- Job: joins the four arms of a small racing quadcopter at its centre and carries the battery beneath.
- Datum: the craft's centre, x forward, y left.
- Above it lie four arm roots, pointing along the diagonals and meeting in seams on the x and y axes.
- M3 screws pass up through it at (±15.25, ±15.25) for the boards and at (±22, ±9.5) for the camera pod.
- M2 screws come down through the arms at (±24, ±14.4) and (±14.4, ±24). Each ends in a press nut with a 3.2 mm body, 3.28 mm over its knurl, and a 4.4 mm flange underneath.
- A 20 mm battery strap passes round it, across the craft.
- Load: 10 N up at each motor, 69 mm out in both x and y; a 180 g battery.
- Outdoors, dry, with frequent crashes. Low price matters.
- 1,000 a year.

All four arms try to fold upward about this plate, so bending across the seams sets its thickness. Two motors give 2 x 10 x 69 = 1,380 N mm. At the seam the plate is 48 mm wide; 2 mm thick, it has 32 mm³ of section modulus and sees 43 MPa, even if the arm roots give no help. Phenolic laminate bears roughly 100 MPa, and costs far less than carbon sheet.

The outline is a short cross under the arms, each limb ending 31.5 mm from the centre, just beyond the M2 screws. Large arcs blend the limbs and leave 24 mm from centre to edge on the x and y axes; the strap goes round the two edges on the y axis. The plate is drilled and routed flat. M3 holes are 3.2 mm for clearance; the eight press-nut holes are also 3.2 mm, so that the knurls bite. With the flanges underneath, the screws pull the nuts home.

The model, in FreeCAD:

```python
"""Hub plate."""

import math

import FreeCAD as App
import Part
from FreeCAD import Vector

M3_CLEAR = 3.2
ARM_W = 16.5
WAIST = 24  # centre to the edge, at the seam between two arms
WAIST_R = (WAIST / math.sqrt(2) - ARM_W / 2) / (1 - 1 / math.sqrt(2))
HUB_T, HUB_REACH = 2, 31.5
ARM_SCREW = (24, 14.4)  # mirrored about both axes and both diagonals
PRESS_NUT_D = 3.2
STANDOFF_AT = (22, 9.5)
STACK = 30.5


def four(point):
    return [(sx * point[0], sy * point[1]) for sx, sy in ((1, 1), (1, -1), (-1, -1), (-1, 1))]


ARM_SCREWS = four(ARM_SCREW) + four(ARM_SCREW[::-1])
STACK_HOLES = four((STACK / 2, STACK / 2))
STANDOFFS = four(STANDOFF_AT)


def cylinders(points, radius):
    return [Part.makeCylinder(radius, HUB_T + 2, Vector(x, y, -1)) for x, y in points]


def waisted_cross():
    """Two crossed beams, blended where they meet."""
    square = Part.makeBox(2 * HUB_REACH, 2 * HUB_REACH, HUB_T, Vector(-HUB_REACH, -HUB_REACH, 0))
    arc = (WAIST + WAIST_R) / math.sqrt(2)
    return square.cut(cylinders(four((arc, arc)), WAIST_R))


plate = waisted_cross()
# the upright edges are the corners at the arm ends
corners = [e for e in plate.Edges if abs(e.CenterOfMass.z - HUB_T / 2) < 1e-4]
plate = plate.makeFillet(1, corners)
plate = plate.rotated(Vector(0, 0, 0), Vector(0, 0, 1), 45)

holes = cylinders(STACK_HOLES + STANDOFFS, M3_CLEAR / 2)
holes += cylinders(ARM_SCREWS, PRESS_NUT_D / 2)
plate = plate.cut(holes)

result = plate
Part.show(result)
```
